This socket brings 200 V three-phase power, 16.9 A at peak, through a servo motor's aluminium bracket. Zero is the centre of its flat seat; heights go outward.

- Window in the seat: 17 x 7 mm, corners 2.6 mm. M2 threads at x = ±12.8 for the socket and ±16.7 for the plug.
- Four 1.5 mm pins, 4 mm apart: three phases at x = −6, −2 and 2, earth at 6. Earth must connect first.
- Inside, a receptacle from 9 to 15 mm below the seat takes the phase pins. They enter it sideways as the bracket closes, so they must stay straight. Bare live metal stays 3 mm from the bracket. A 0.75 mm² lead from the bracket's earth screw is soldered to the earth pin's tail before the socket goes in.
- The cable plug sits 2 mm above the seat, on a foot 38.4 x 14 mm. Its cavity is 17.1 x 7.1 mm and 6.2 deep, with a key slot 1.8 wide at x = 4 in its +y side, the one toward the shaft end. It must not go on reversed.
- IP67 with the plug on, whose face gasket seals on the flange. 100,000 a year.

PBT with glass fibre is moulded straight round the four pins, which holds them in line and leaves no open holes. PBT doesn't bond to metal, so a hairline path stays along each pin; the plug's gasket keeps water from it. The mould parts in the flange and needs no slide.

The 2 mm flange has the outline of the plug's foot. A groove in its underside, 1.15 mm deep, squeezes a 1.5 mm O-ring by 0.35 round the window. A hollow neck reaches 3.2 mm into the window and centres the socket.

The phase pins end 14 mm below the seat. Unsupported, they could bend and miss their slots, and they would run bare past the window's edge. A tongue 3.1 mm thick therefore encloses them to 8.6 mm down, 0.4 short of the receptacle, with 0.8 mm of plastic over each pin. One end reaches x = −7.6, just past the neck's inner wall at −7.5. If it were round, it would leave a crevice on either side that narrows to nothing, where the mould's steel would be a knife edge and soon break. This end is therefore square and runs into the wall over the neck's full 3.2 mm; the steel beside it is 0.8 mm thick and tapers only in the neck's rounded corners, to an edge of about 60°, which is blunt enough to last.

Above the flange a 6 mm shroud surrounds the contacts. The phase pins end 1 mm below its rim and earth only 0.3, so earth meets the plug first. A key at x = 4 stops a reversed plug. Countersunk screws leave the flange flat under the plug.

CAD program (FreeCAD, mm):

```python
"""Power socket."""

import math
import FreeCAD as App
import Part
from FreeCAD import Vector

EDGE_BREAK = 0.3
MOULD_DRAFT = 0.6
WAIST_L, WAIST_DEPTH = 0.8, 0.15  # of every pin that is moulded in
SOCKET_T = 2
SOCKET_WALL = 1
SOCKET_PLAY = 0.1
M2_HOLE = 2.2
SOCKET_KEY_W, SOCKET_KEY_PROUD = 1.6, 0.8  # a reversed plug stands on the key, too high for its screws to reach
SOCKET_GROOVE_W = 1.9
SOCKET_GROOVE_DEPTH = 1.15
CONTACT_SETBACK = 1
SINK_D = 4.5
POWER_FLANGE = (38.4, 14)
POWER_WINDOW = (17, 7, 2.6)
POWER_NECK, POWER_SHROUD, POWER_WAYS, POWER_PITCH, POWER_PIN_D = 3.2, 6, 4, 4, 1.5  # U, V, W, earth
POWER_FIX_X = 12.8
POWER_TAIL, TONGUE_L, TONGUE_T = 14, 8.6, 3.1  # a tongue encloses the three phase tails as far as the receptacle; bare, they are 3 or more from the casting
EARTH_TAIL, EARTH_SETBACK = 6.5, 0.3  # the earth contact meets its plug first
PLUG_W = 28.4
PLUG_EAR_L = 6.4
PLUG_SCREW_X = 16.7


def lean(depth, degrees):
    return depth * math.tan(math.radians(degrees))


def row(count, pitch):
    return [(k - (count - 1) / 2) * pitch for k in range(count)]


*PHASE_XS, EARTH_CONTACT_X = row(POWER_WAYS, POWER_PITCH)
POWER_PLUG_SCREWS, POWER_SOCKET_SCREWS = [(x, 0) for x in row(2, 2 * PLUG_SCREW_X)], [(x, 0) for x in row(2, 2 * POWER_FIX_X)]


def rectangle(w, length, z):
    return [Vector(x * w / 2, y * length / 2, z) for x, y in ((-1, -1), (1, -1), (1, 1), (-1, 1))]


def rounded_outline(points, r):
    """A closed wire through the points, with every corner rounded to r."""
    arcs = []
    for k, corner in enumerate(points):
        u = (points[k - 1] - corner).normalize()
        v = (points[(k + 1) % len(points)] - corner).normalize()
        half = u.getAngle(v) / 2
        setback = r / math.tan(half)
        middle = corner + (u + v).normalize() * (r / math.sin(half) - r)
        arcs.append((corner + u * setback, middle, corner + v * setback))
    edges = []
    for k, (start, middle, end) in enumerate(arcs):
        edges.append(Part.LineSegment(arcs[k - 1][2], start).toShape())
        edges.append(Part.Arc(start, middle, end).toShape())
    return Part.Wire(edges)


def rounded_block(w, length, r, height):
    return Part.Face(rounded_outline(rectangle(w, length, 0), r)).extrude(Vector(0, 0, height))


def drafted_block(w, length, r, z, height):
    """A rounded block that narrows from z to z + height."""
    inset = lean(abs(height), MOULD_DRAFT)
    root = rounded_outline(rectangle(w, length, z), r)
    tip = rounded_outline(rectangle(w - 2 * inset, length - 2 * inset, z + height), r - inset)
    return Part.makeLoft([root, tip], True, True)


def make_pin(d, length):
    pin = Part.makeCylinder(d / 2, length)
    return pin.makeChamfer(d / 10, [e for e in pin.Edges if isinstance(e.Curve, Part.Circle)])


def waisted_pin(d, length, waist_z):
    base = Vector(0, 0, waist_z - WAIST_L / 2)
    ring = Part.makeCylinder(d, WAIST_L, base).cut(Part.makeCylinder(d / 2 - WAIST_DEPTH, WAIST_L, base))
    return make_pin(d, length).cut(ring)


def make_contact(d, tail, shroud, setback=CONTACT_SETBACK):
    """z = 0 is the socket's seat."""
    contact = waisted_pin(d, tail + SOCKET_T + shroud - setback, tail + SOCKET_T / 2)
    return contact.translated(Vector(0, 0, -tail))


def make_power_contact():
    return make_contact(POWER_PIN_D, POWER_TAIL, POWER_SHROUD)


def make_earth_contact():
    return make_contact(POWER_PIN_D, EARTH_TAIL, POWER_SHROUD, EARTH_SETBACK)


def socket_body(flange, window, neck, shroud, key_x, own_screws, plug_screws):
    """A flange with an O-ring groove, a hollow neck for the housing's window below it, and a keyed shroud above."""
    w, length, r = window
    socket = flange.extrude(Vector(0, 0, SOCKET_T))
    groove = rounded_block(w + 2 * SOCKET_GROOVE_W, length + 2 * SOCKET_GROOVE_W, r + SOCKET_GROOVE_W, SOCKET_GROOVE_DEPTH)
    socket = socket.cut(groove.cut(rounded_block(w, length, r, SOCKET_GROOVE_DEPTH)))
    for z, height in ((0, -neck), (SOCKET_T, shroud)):
        socket = socket.fuse(drafted_block(w - SOCKET_PLAY, length - SOCKET_PLAY, r, z, height))
    socket = socket.removeSplitter()
    ends = [e for e in socket.Edges if any(abs(e.CenterOfMass.z - z) < 1e-4 for z in (-neck, SOCKET_T + shroud))]
    socket = socket.makeChamfer(EDGE_BREAK, ends)
    for z, depth in ((-neck, neck), (SOCKET_T + shroud, -shroud)):
        socket = socket.cut(drafted_block(w - 2 * SOCKET_WALL, length - 2 * SOCKET_WALL, r - SOCKET_WALL, z, depth))

    key_l = SOCKET_KEY_PROUD + 0.8 * SOCKET_WALL
    inset = lean(shroud, MOULD_DRAFT)
    sections = []
    for points in (
        rectangle(SOCKET_KEY_W, key_l, SOCKET_T),
        rectangle(SOCKET_KEY_W - 2 * inset, key_l - 2 * inset, SOCKET_T + shroud),
    ):
        sections.append(Part.makePolygon(points + points[:1]))
    key = Part.makeLoft(sections, True, True)
    key.translate(Vector(key_x, length / 2 + SOCKET_KEY_PROUD - key_l / 2, 0))
    socket = socket.fuse(key).removeSplitter()

    for x, y in plug_screws + own_screws:
        socket = socket.cut(Part.makeCylinder(M2_HOLE / 2, SOCKET_T, Vector(x, y, 0)))
    sink_depth = (SINK_D - M2_HOLE) / 2  # 90 degree countersink
    for x, y in own_screws:
        socket = socket.cut(Part.makeCone(M2_HOLE / 2, SINK_D / 2, sink_depth, Vector(x, y, SOCKET_T - sink_depth)))
    return socket


def power_footprint():
    """The outline that the power socket's flange and the foot of its plug share."""
    w, length = POWER_FLANGE
    half = [(PLUG_W / 2, -length / 2), (w / 2, -PLUG_EAR_L / 2), (w / 2, PLUG_EAR_L / 2), (PLUG_W / 2, length / 2)]
    points = half + [(-x, y) for x, y in half[::-1]]
    return Part.Face(rounded_outline([Vector(x, y, 0) for x, y in points], 1))


def tongue_outline(t, z):
    left, right = PHASE_XS[0] - t / 2, PHASE_XS[-1]
    a, b = Vector(right, t / 2, z), Vector(left, t / 2, z)
    c, d = Vector(left, -t / 2, z), Vector(right, -t / 2, z)
    # square where it runs into the neck's wall, so the mould needs no knife edges
    return Part.Wire([
        Part.LineSegment(a, b).toShape(),
        Part.LineSegment(b, c).toShape(),
        Part.LineSegment(c, d).toShape(),
        Part.Arc(d, Vector(right + t / 2, 0, z), a).toShape(),
    ])


socket = socket_body(power_footprint(), POWER_WINDOW, POWER_NECK, POWER_SHROUD, POWER_PITCH, POWER_SOCKET_SCREWS, POWER_PLUG_SCREWS)
tongue_root = TONGUE_T + 2 * lean(TONGUE_L, MOULD_DRAFT)
tongue = Part.makeLoft([tongue_outline(tongue_root, 0), tongue_outline(TONGUE_T, -TONGUE_L)], True, True)
socket = socket.fuse(tongue).removeSplitter()
for x in PHASE_XS:
    socket = socket.cut(make_power_contact().translated(Vector(x, 0, 0)))
socket = socket.cut(make_earth_contact().translated(Vector(EARTH_CONTACT_X, 0, 0)))

result = socket
Part.show(result)
```
